Inside a mower's paint box, a wall must part the 25 litre canister from the pump and electronics, and carry the control board.

Datum: middle of the box's front lower edge; y rearward, z up, pump side at +x.

- Box: 1.5 mm steel sheet, inside length from y = 1.5 to 360.5, floor at z = 1.5, inner bend radius 1.5.
- Canister: its side is at x = −5.
- Lid: covers the pump side only; its inner edge comes down at x = 0, z = 191.
- Board on the pump side, centred at y = 130, z = 125: four M3 standoffs on 100 × 70 mm, needing 4.2 mm holes.
- Board cover: two M4 screws, 146 mm apart along y, level with the board's centre. No nut may be loose.
- Load: the full canister leaning over on a bank, 150 N with jolts.
- Paint spills and damp. 300 a year.

Paint and electronics share one box, so this wall has to reach the floor and both ends. It is a single sheet of 1.5 mm DC01, the same gauge as the box, so the two weld together without burning through.

The wall is 359 mm long and fills the box from end to end. It lies from x = −1.5 to 0, which leaves the canister 3.5 mm beside the bare sheet. The lower corners are cut off by 2 mm, because the box's bends are rounded there and a square corner would hold the sheet up. Cuts of this size just clear the 1.5 mm bends, and each leaves a gap of 0.8 mm at most, which the weld fills as it turns from the floor up the end of the box. Cuts of 4 mm would leave gaps about 2 mm wide, more than the sheet's own thickness and hard to bridge with weld, and spilled paint would run through them to the pump.

A leaning canister pushes on the wall, and its top edge is the only one not welded. There I fold a 20 mm flange toward the pump side. It stiffens the edge and gives the lid a ledge at z = 191.

The standoffs press into 4.2 mm holes and the cover's clinch nuts into 5.4 mm holes, so no nut can drop into the box. Those holes are masked when the welded box is powder coated.

The clinch nuts stand 2 mm out on the canister's side. The cover's M4 × 8 screws pass 3.5 mm of cover and gasket and the 1.5 mm wall, so by themselves they would end 3 mm out, 0.5 mm from the canister. It would lean on a thread end, which could wear through it. So a large M4 washer, 1 mm thick, goes under each screw's head: the screws then end flush with the nuts, with all 2.9 mm of thread engaged. M4 × 6 screws would clear the canister too, but hold by only 1.9 mm of thread, less than three turns, and could strip. With the washers, the canister leans on the nuts' flat faces, which also stop it if a screw ends a few tenths proud, and even 150 N on one face of 36 mm² is about 4 MPa, which its plastic bears.

The part in CadQuery (millimetres):

```python
"""Kit partition."""

import cadquery as cq

SKIN = 1.5
CLINCH_HOLE = {4: 5.4, 5: 6.4, 6: 8.7}
STANDOFF_D = 4.2
KIT_L = 362
KIT_H = 191
KIT_BOARD_HOLES = (100, 70)
KIT_COVER_SPAN = 146

KIT_BOARD_AT = cq.Workplane("YZ", origin=(0, 130, 125))  # on the partition

y0, y1 = SKIN, KIT_L - SKIN
wall = (
    cq.Workplane("XZ", origin=(0, y1, 0))
    .moveTo(-SKIN, SKIN)
    .lineTo(-SKIN, KIT_H - 2 * SKIN)
    .tangentArcPoint((2 * SKIN, 2 * SKIN))
    .lineTo(20 - SKIN, KIT_H)
    .lineTo(20 - SKIN, KIT_H - SKIN)
    .lineTo(SKIN, KIT_H - SKIN)
    .tangentArcPoint((-SKIN, -SKIN))
    .lineTo(0, SKIN)
    .close()
    .extrude(y1 - y0)
)
# The lower corners just clear the box's bends, so that the weld can fill the gaps
wall = wall.edges("|X").edges("<Z").chamfer(2)

wall = (
    wall.copyWorkplane(KIT_BOARD_AT)
    .rarray(*KIT_BOARD_HOLES, 2, 2)
    .hole(STANDOFF_D)
    .copyWorkplane(KIT_BOARD_AT)
    .rarray(KIT_COVER_SPAN, 1, 2, 1)
    .hole(CLINCH_HOLE[4])  # M4 x 8 screws on 1 mm washers end flush with these nuts
)

result = wall
```
